Carries the sensors and lamps on top of a driverless truck's post, 1.8 m up. All positions in mm from the post's axis, forward or sideways.
- Post: 40 square tube, 3 wall, below; cables rise through it to the lidar above.
- Lidar on a levelling plate above: four M5 screws at ±40 sideways, 84 forward and 14 back.
- Depth camera bracket below: M5 screws at ±40, 67 forward.
- Two marker lamp brackets below: M5 screws at ±148, 2 back and 22 forward.
- Spot lamp on top, 160 forward, its body centred 48 further ahead, held by an M6 screw from below; its lead and a locating peg pass at ±8, 167 forward.
- A sheet cover, 190 wide, stands on it from 95 forward to 85 back. The lamps stay outside the cover.
- Together these weigh about 3.3 kg. A hand may pull at the spot lamp with 100 N.
- 300 a year.

Everything that must be aimed sits on one flat plate, so the sensors keep their places to each other. It is 6 mm S235, laser-cut and welded to the post, then tapped. Six millimetres gives an M5 screw seven turns, so the brackets need no nuts.

The outline follows what it carries. The middle is 190 × 180 mm, the cover's footprint. An ear of 70 × 48 mm on each side takes a marker lamp outside the cover. A tongue runs 79 mm forward to the spot lamp, 48 mm wide at its root and 32 mm at the tip. A 100 N pull at the lamp's body, 113 mm ahead of the root, bends it with 11.3 N m, about 39 MPa.

Over the post, a 34 mm square opening matches the tube's bore, so the lidar's cable passes without an edge in its way. The spot lamp gets a 6.6 mm hole and two of 6 mm for lead and peg. Inner and outer corners are rounded. The plate is too large for the tumbler, so its edges are brushed.

CAD program (build123d, mm):

```python
"""Head plate. The post's axis is at y = POST_Y, forward is -y, and z = 0 is the underside; left and right are as seen from the front."""

import math
from build123d import *

SIDES = (-1, 1)  # left, right
CUT = Mode.SUBTRACT
EDGE_BREAK, SHORT_EDGE, SMALL_HOLE = 0.3, 10, 60  # brushed onto the blanks that a hand meets and the tumbler can't take; it isn't drawn on short edges and small holes
CLEAR = {3: 3.4, 4: 4.5, 5: 5.5, 6: 6.6, 8: 9, 10: 11, 12: 13.5}
SKIN = 2
POST_Y = -205
POST = 40
POST_WALL = 3
HEAD_Y = -210
HEAD = (190, 180, 70)
HEAD_T = 6
LIDAR_Y = -240
LEVEL_POSTS = [(s * 40, k * 49) for s in SIDES for k in SIDES]
LAMP_AT = (148, -215)
LAMP_SCREWS = (-12, 12)
DEPTH_Y = -272
DEPTH_SCREWS = (-40, 40)
SPOT_Y = -365
SPOT_LEAD = (8, -372)


def outline(*corners, mode=Mode.ADD):
    """A polygon in the open sketch; a third number rounds that corner."""
    face = Face(Wire.make_polygon([c[:2] for c in corners]))
    for x, y, r in (c for c in corners if len(c) == 3):
        face = face.fillet_2d(r, [face.vertices().sort_by_distance((x, y, 0))[0]])
    add(face if face.normal_at().Z > 0 else -face, mode=mode)


def both_sides(*half):
    """The corners of a symmetric outline, from those of its right half."""
    return [*half, *((-c[0], *c[1:]) for c in reversed(half))]


def holes(d, spots):
    """Round holes in the open sketch."""
    with Locations(*spots):
        Circle(d / 2, mode=CUT)


def shifted(spots, by):
    return [(x + by[0], y + by[1]) for x, y in spots]


def break_edges(sheet, t=SKIN, but_at=None):
    """Breaks the cut edges of the open sheet piece on both faces: the straight ones with the curves that run on from them, and round openings. Those at the height but_at stay square."""
    rims = sheet.faces().filter_by(lambda face: 2 * face.area < t * sum(edge.length for edge in face.edges()))
    edges = [edge for rim in rims for edge in rim.edges() if edge.length > (t + SHORT_EDGE if edge.geom_type == GeomType.LINE else math.pi * SMALL_HOLE)]
    chamfer([edge for edge in edges if but_at is None or abs(edge.center().Z - but_at) > 1], EDGE_BREAK)


brushed = True

(w, l, _), (lamp_x, lamp_y) = HEAD, LAMP_AT
front = HEAD_Y - l / 2
with BuildPart() as plate:
    with BuildSketch():
        outline(*both_sides((16, SPOT_Y - 14, 6), (24, front, 6), (w / 2, front, 3), (w / 2, lamp_y - 24, 4), (lamp_x + 17, lamp_y - 24, 6), (lamp_x + 17, lamp_y + 24, 6), (w / 2, lamp_y + 24, 4), (w / 2, front + l, 3)))
        with Locations((0, POST_Y)):
            RectangleRounded(POST - 2 * POST_WALL, POST - 2 * POST_WALL, POST_WALL, mode=CUT)
        holes(5, shifted(LEVEL_POSTS, (0, LIDAR_Y)) + [(x, DEPTH_Y) for x in DEPTH_SCREWS] + [(s * lamp_x, lamp_y + y) for s in SIDES for y in LAMP_SCREWS])
        holes(CLEAR[6], [(0, SPOT_Y)])
        holes(6, both_sides(SPOT_LEAD))  # for the lamp's gland and its locating peg
    extrude(amount=HEAD_T)
    if brushed:
        break_edges(plate, HEAD_T)

result = plate.part
```
